This is the upper half of a shelter's corner post, in one of two hands, 20,000 a year. Heights are from the ground: it stands on a ledge at 1,058 mm in a bush with a 60.8 mm square bore, ends at 2,136 mm under a welded plate, and receives M6 screws from outside at 1,083 and 1,193 mm, on the face towards the arch and the one opposite. A knee brace is screwed on with M6 at 1,795.4 mm on the arch face, and another at 1,797.5 mm on the next face anticlockwise from above, which also takes a flat-backed rail socket at 1,679.5 mm; in wind a brace pulls or pushes its face with up to 840 N and bends the post by 242 Nm, outdoors.

Seven screws arrive from outside, and nobody can reach a nut inside a closed tube, so the threads must belong to this part.

- **Tube:** S235, 60 x 60 mm, sawn to 1,078 mm, with 0.4 mm a side in the bush.
- **Wall:** 1.5 mm, because the braces pull on the middle of a flat face. Bending strength of that face goes with the square of its thickness, so 1 mm would hold less than half as much. It should give way at about 2.7 kN, an estimate still to be tested.
- **Bending:** at the brace's hole the section modulus is about 5,900 mm³, so 242 Nm gives 41 MPa.
- **Threads:** 1.5 mm is too thin to tap for M6. Seven 9.2 mm holes take rivet nuts, countersunk so that braces, socket and spacers bear on the tube itself.
- **Finish:** powder coat.

CAD program (FreeCAD, mm):

```python
"""Upper column A."""

import FreeCAD as App
import Part
from FreeCAD import Vector
from math import cos, radians, tan

POST_H = 2140
SLOPE = 11
KNEE = 45
WALL, TUBE_R = 1, 2  # wall and corner of the frame's tubes
BEAM_H = 50
LOWER_L = 1215
UPPER_W = 60
BASE_T = 3
UPPER_WALL = 1.5  # the braces pull on it
PLATE_T = 4
UPPER_LAP = 160
JOINT_SCREWS = (25, 135)  # below the lower column's rim
BRACE_H = 15
BRACE_REACH, BRACE_LEG, BRACE_HOLE = 285, 100, 50  # corner to bend, bend to end, end to screw
GUIDE_RUN = 1280  # between the mouths of the holders; the bars stand halfway
HOLDER_W = 25
HOLDER_H = 60
HOLDER_SCREW = HOLDER_H - HOLDER_W / 2
BAR_Z = 992
NUT_HOLE, NUT_HEAD = 9.2, 10.2  # 9.04 once coated; the head lies in a countersink
RIM_Z = BASE_T + LOWER_L
UPPER_Z = RIM_Z - UPPER_LAP
BEAM_Z = POST_H + BEAM_H / 2
BRACE_X = (UPPER_W + BRACE_H) / 2
BRACE_SCREW = BRACE_REACH + BRACE_LEG - BRACE_HOLE
GUIDE_HIGH = BAR_Z + GUIDE_RUN / 2


def brace_corner(slope):
    """Height at which the centre lines of a brace's two ends meet, in the post's frame."""
    drop = (BEAM_H + BRACE_H) / 2 / cos(radians(slope))
    return BEAM_Z + (BRACE_X - KNEE) * tan(radians(slope)) - drop


def nut_holes(body, normal, heights):
    """Countersunk, so that the rivet nut lies flush and what is screwed on bears on the tube's face."""
    head_r = NUT_HEAD / 2
    for z in heights:
        point = normal * (UPPER_W / 2) + Vector(0, 0, z)
        body = body.cut(Part.makeCylinder(NUT_HOLE / 2, 2 * WALL, point, -normal))
        body = body.cut(Part.makeCone(head_r, 0, head_r, point, -normal))
    return body


def rounded_bar(width, radius, bottom, top):
    bar = Part.makeBox(width, width, top - bottom, Vector(-width / 2, -width / 2, bottom))
    upright = [e for e in bar.Edges if abs(e.tangentAt(e.FirstParameter).z) > 0.9]
    return bar.makeFillet(radius, upright)


def column(width, wall, bottom, top):
    bore = rounded_bar(width - 2 * wall, TUBE_R - wall, bottom, top)
    return rounded_bar(width, TUBE_R, bottom, top).cut(bore)


# Rivet nuts of an upper column: x runs along the arch, and the eave bar toward y
joint_nuts = [RIM_Z - drop for drop in JOINT_SCREWS]
arch_nuts = joint_nuts + [brace_corner(SLOPE) - BRACE_SCREW]
eave_nuts = [brace_corner(0) - BRACE_SCREW, GUIDE_HIGH + HOLDER_SCREW]

post = column(UPPER_W, UPPER_WALL, UPPER_Z, POST_H - PLATE_T)
post = nut_holes(post, Vector(1, 0, 0), arch_nuts)
post = nut_holes(post, Vector(-1, 0, 0), joint_nuts)
post = nut_holes(post, Vector(0, 1, 0), eave_nuts)

result = post
Part.show(result)
```
